A gripper's hollow spindle is turned by a gearmotor behind it. Design the link between them, which also shuts the spindle's back end on the grip motor inside. Datum: the spindle's rear end.

- Spindle: 23.92 mm outside for 8.5 mm forward, with three M3 threads at 4.3 mm, 120° apart. A nut begins 9 mm forward.
- Grip motor: 19 mm across, flush with the end. It pushes back with up to 1280 N. Its leads come out 7.6 mm off the axis, 30° clockwise from one of the M3 threads, seen from behind.
- Drive shaft: 6 mm with two flats 3.9 mm apart, ending 8 mm behind; up to 4.7 N m.
- Slip ring: rotor bore 12.06 mm, from 12 to 2 mm behind, to be carried on your part.
- Housing: 34 mm bore; its wall stands 16 mm behind.

It is dry inside. The shaft is engaged blind. One each for 150 grippers a year.

Torque comes in at a small shaft and leaves at a wide spindle, so the part is a cup with a nose. It is turned from 316 stainless and passivated.

The cup slips over the spindle with a 24 mm bore and is 32 mm outside, 1 mm clear of the housing. It slides on instead of screwing on, so the motor's leads aren't twisted. Three countersunk M3 screws hold it. Thrust puts 427 N on each and torque 130 N, together about 450 N, or 90 MPa on a 5 mm² thread.

The 2 mm floor takes the motor's push. A 2.8 mm hole lets the leads through to the slip ring.

The 12 mm nose carries the slip ring. Its milled pocket, 4 mm wide and 8 mm deep, takes the shaft's flats with 0.1 mm of play. The pocket's mouth is bevelled by 0.5 mm, so the shaft drops in when the wrist is turned by hand.

CAD program (FreeCAD, mm):

```python
"""Spindle tail. Slides onto the spindle over the grip motor's leads; three screws carry the torque and the thrust. Its pocket takes the flats of the gearmotor's shaft. z runs forward, and the spindle's rear end is at z = 46"""

import math
import FreeCAD as App
import Part
from FreeCAD import Vector

SINK = 2.24  # ISO 10642 head, in diameters
WRIST_BEARINGS = (59, 82)
WRIST_THREAD = (54.5, WRIST_BEARINGS[0] - 0.3)
GRIP_MOTOR_Z = (46, 111)
TAIL_D, TAIL_SEAT_D, TAIL_SCREW_Z = 32, 24, 50.3


def sin(degrees):
    return math.sin(math.radians(degrees))


def cos(degrees):
    return math.cos(math.radians(degrees))


def circle(r, count, start=0):
    return [(r * cos(start + 360 * i / count), r * sin(start + 360 * i / count)) for i in range(count)]


def slab(width, length, radius, z0, z1):
    """A rounded rectangle from z0 to z1."""
    box = Part.makeBox(width, length, z1 - z0, Vector(-width / 2, -length / 2, z0))
    return box.makeFillet(radius, [e for e in box.Edges if e.BoundBox.ZLength > (z1 - z0) / 2])


def radial(r, z, count, start=0):
    """Spots round a cylinder."""
    return [(Vector(r * x, r * y, z), Vector(x, y, 0)) for x, y in circle(1, count, start)]


TANG_Z, TANG_POCKET, TANG_LEAD, TAIL_NOSE_D, TAIL_END, SLIP_RING_Z, WIRE_R = (31, 39), (4, 8, 1.7), 0.5, 12, WRIST_THREAD[0] - 0.2, (34, 44), 7.6
TAIL_SCREWS = radial(TAIL_D / 2 - 0.1, TAIL_SCREW_Z, 3, 60)

z, r, rim, seat = GRIP_MOTOR_Z[0], TAIL_NOSE_D / 2, TAIL_D / 2, TAIL_SEAT_D / 2
tail = Part.makeCone(r - 0.5, r, 0.5, Vector(0, 0, TANG_Z[0])).multiFuse([
    Part.makeCylinder(r, SLIP_RING_Z[1] - TANG_Z[0] - 0.5, Vector(0, 0, TANG_Z[0] + 0.5)),
    Part.makeCone(rim - 2, rim, 2, Vector(0, 0, SLIP_RING_Z[1])),
    Part.makeCylinder(rim, TAIL_END - SLIP_RING_Z[1] - 2, Vector(0, 0, SLIP_RING_Z[1] + 2)),
]).removeSplitter()
tail = tail.cut(Part.makeCylinder(seat, TAIL_END - z, Vector(0, 0, z)))
tail = tail.cut(Part.makeCone(seat, seat + 0.4, 0.4, Vector(0, 0, TAIL_END - 0.4)))

tail = tail.cut(slab(*TANG_POCKET, *TANG_Z))
# the pocket's mouth, without the nose's own rim
mouth = [e for e in tail.Edges if e.BoundBox.ZMax < TANG_Z[0] + 0.1 and e.Length < 5]
tail = tail.makeChamfer(TANG_LEAD, mouth)

tail = tail.cut(Part.makeCylinder(1.4, z - SLIP_RING_Z[1], Vector(0, WIRE_R, SLIP_RING_Z[1])))  # in line with the grip motor's leads

head, hole = SINK * 1.5, 1.55
for point, out in TAIL_SCREWS:
    screw = Part.makeCylinder(head, 0.5, point, out).multiFuse([
        Part.makeCone(head, hole, head - hole, point, out * -1),
        Part.makeCylinder(hole, 5 - (head - hole), point - out * (head - hole), out * -1),
    ])
    tail = tail.cut(screw)

result = tail.removeSplitter()
Part.show(result)
```
